A stepper motor's stator is wound directly on its eight poles. This piece keeps the wire off the iron at one end of the stack and in the slots; a second one enters from the other end.

- Stack: 55 mm long, bore 36.16 mm. Poles 6 mm wide at every 45 degrees; the slots run from 20 mm to an octagonal back 25.5 mm from the axis.
- Coils: 40 turns of 0.45 mm enamelled wire, about 0.5 mm over the enamel, chopped at up to 160 V. They must not slip into the bore.
- At one end a 1.2 mm circuit board rests on the piece. It has notches 5.2 mm wide at 0, 180 and 270 degrees, with floors 24.35 mm from the axis, and must be centred and clocked within about 0.6 mm.
- Tightest room beyond the stack: 7.5 mm deep, octagonal, 26.1 mm from axis to flat, closing in by 3 degrees. A central boss grows from 36.8 to 37.6 mm across.
- Quantity: 24,000 a year.

Glass-filled PA6 of grade V0 insulates, stands the heat of the winding and moulds in thin walls. One shape serves both ends, so one mould is enough.

Liners 27 mm long reach into the slots. Two of them cover 54 of the 55 mm; over the last millimetre the taut wire stays a liner's thickness from the iron. The liner wall is 1 mm throughout, because its inside and outside both draft by 0.5 degrees the same way. It enters with 0.05 mm of play.

A 1 mm plate covers the pole ends. Round it stands a 5.6 mm wall on which the board rests, and a lip on each pole holds the coil back from the bore. Three clips, 4 mm wide and 1.3 mm high, enter the board's notches with 0.6 mm of play on either side. With them the piece is 6.9 mm high, inside the 7.5 mm of room.

The part in CadQuery (millimetres):

```python
"""Stator insulator."""

from math import cos, radians, sin, tan
import cadquery as cq

POLES = 8
POLE_STEP = 360 / POLES
LINER_T, LINER_PLAY, LINER_DRAFT = 1, 0.05, 0.5
WALL_LEDGE = 0.15
LIP_T = 1
CLIP_W = 4


class Motor:
    pole, shoe, yoke = 6, 20, 25.5
    liner, plate, plate_r, wall, clip, lip = 27, 1, 19.1, 5.6, 1.3, 6.7


def corner_sides(corners):
    """Each corner's point and radius, and the directions to the corners before and after it."""
    points = [cq.Vector(c[0], c[1], 0) for c in corners]
    for k, point in enumerate(points):
        before = (points[k - 1] - point).normalized()
        after = (points[(k + 1) % len(points)] - point).normalized()
        yield point, corners[k][2] if len(corners[k]) > 2 else 0, before, after


def rounded(corners, z):
    """A closed outline at height z through corners (x, y) or (x, y, radius)."""
    outline = cq.Workplane("XY", origin=(0, 0, z))
    for k, (point, radius, before, after) in enumerate(corner_sides(corners)):
        half = before.getAngle(after) / 2
        start = point + before * (radius / tan(half))
        outline = outline.lineTo(start.x, start.y) if k else outline.moveTo(start.x, start.y)
        if radius:
            middle = point + (before + after).normalized() * (radius / sin(half) - radius)
            end = point + after * (radius / tan(half))
            outline = outline.threePointArc((middle.x, middle.y), (end.x, end.y))
    return outline.close()


def narrowed(corners, inset):
    """The corners of a counterclockwise outline, drawn in by inset."""
    inner = []
    for point, radius, before, after in corner_sides(corners):
        p = point + (before + after) * (inset / after.cross(before).z)
        inner.append((p.x, p.y, radius - inset if radius else 0))
    return inner


def turned(corners, angle):
    c, s = cos(radians(angle)), sin(radians(angle))
    return [(p[0] * c - p[1] * s, p[0] * s + p[1] * c, *p[2:]) for p in corners]


def octagon(apothem, radius=0.0):
    return [p for k in range(POLES) for p in turned([(apothem, apothem * tan(radians(POLE_STEP / 2)), radius)], POLE_STEP * k)]


def box_corners(x0, x1, y0, y1, radius=0.0):
    return [(x0, y0, radius), (x1, y0, radius), (x1, y1, radius), (x0, y1, radius)]


def slot_corners(s, inset, mouth):
    """The winding slot between the poles at 0 and 45 degrees, drawn in by inset; mouth: its first corners."""
    side, back = s.pole / 2 + inset, s.yoke - inset
    half = [*mouth, (s.shoe + inset, side, 0.5), (back, side, 0.5)]
    other = turned([(p[0], -p[1], *p[2:]) for p in half[::-1]], POLE_STEP)
    return [*half, (back, back * tan(radians(POLE_STEP / 2)), 1), *other]


def liner_outline(s):
    return slot_corners(s, LINER_PLAY, [(s.shoe + LINER_PLAY, s.lip + 0.3)])


def winding_window(s):
    """The room inside a slot's liner, at the insulator's top."""
    inset = LINER_PLAY + LINER_T - s.wall * tan(radians(LINER_DRAFT))
    return slot_corners(s, inset, [(s.plate_r - 2, s.lip - 0.7), (s.shoe + inset, s.lip)])


def drafted(corners, z0, z1, angle):
    """An outline extruded from z0 to z1; it narrows by the draft angle on the way."""
    end = narrowed(corners, abs(z1 - z0) * tan(radians(angle)))
    return cq.Workplane(obj=cq.Solid.makeLoft([rounded(corners, z0).val(), rounded(end, z1).val()], True))


def around(body):
    """The body once per pole."""
    return body.newObject([body.val().rotate((0, 0, 0), (0, 0, 1), POLE_STEP * k) for k in range(POLES)])


def insulator(s):
    """z = 0 lies on the stack's end; the liners go down into its slots."""
    inside = s.yoke - LINER_T - LINER_PLAY
    lip = s.shoe + LINER_T
    # outer wall, and the plate that covers the poles' ends
    part = (
        drafted(octagon(s.yoke + WALL_LEDGE, 1.5), 0, s.wall, LINER_DRAFT)
        .cut(drafted(octagon(inside + s.wall * tan(radians(LINER_DRAFT)), 1), s.wall, s.plate, LINER_DRAFT))
        .cut(cq.Workplane("XY").circle(s.plate_r).extrude(2 * s.wall, both=True))
    )
    part = part.union(around(drafted(liner_outline(s), 0, -s.liner, LINER_DRAFT)))
    part = part.cut(around(drafted(winding_window(s), s.wall, -s.liner, LINER_DRAFT)))
    # a lip keeps each coil out of the bore
    part = part.union(around(drafted(box_corners(lip - LIP_T, lip, 1 - s.lip, s.lip - 1), s.plate, s.wall, LINER_DRAFT)))
    # three clips that centre and clock the board
    for angle in (0, 180, 270):
        clip = turned(box_corners(inside + 0.1, s.yoke + 0.05, -CLIP_W / 2, CLIP_W / 2), angle)
        part = part.union(rounded(clip, s.wall).extrude(s.clip))
    return part


result = insulator(Motor)
```
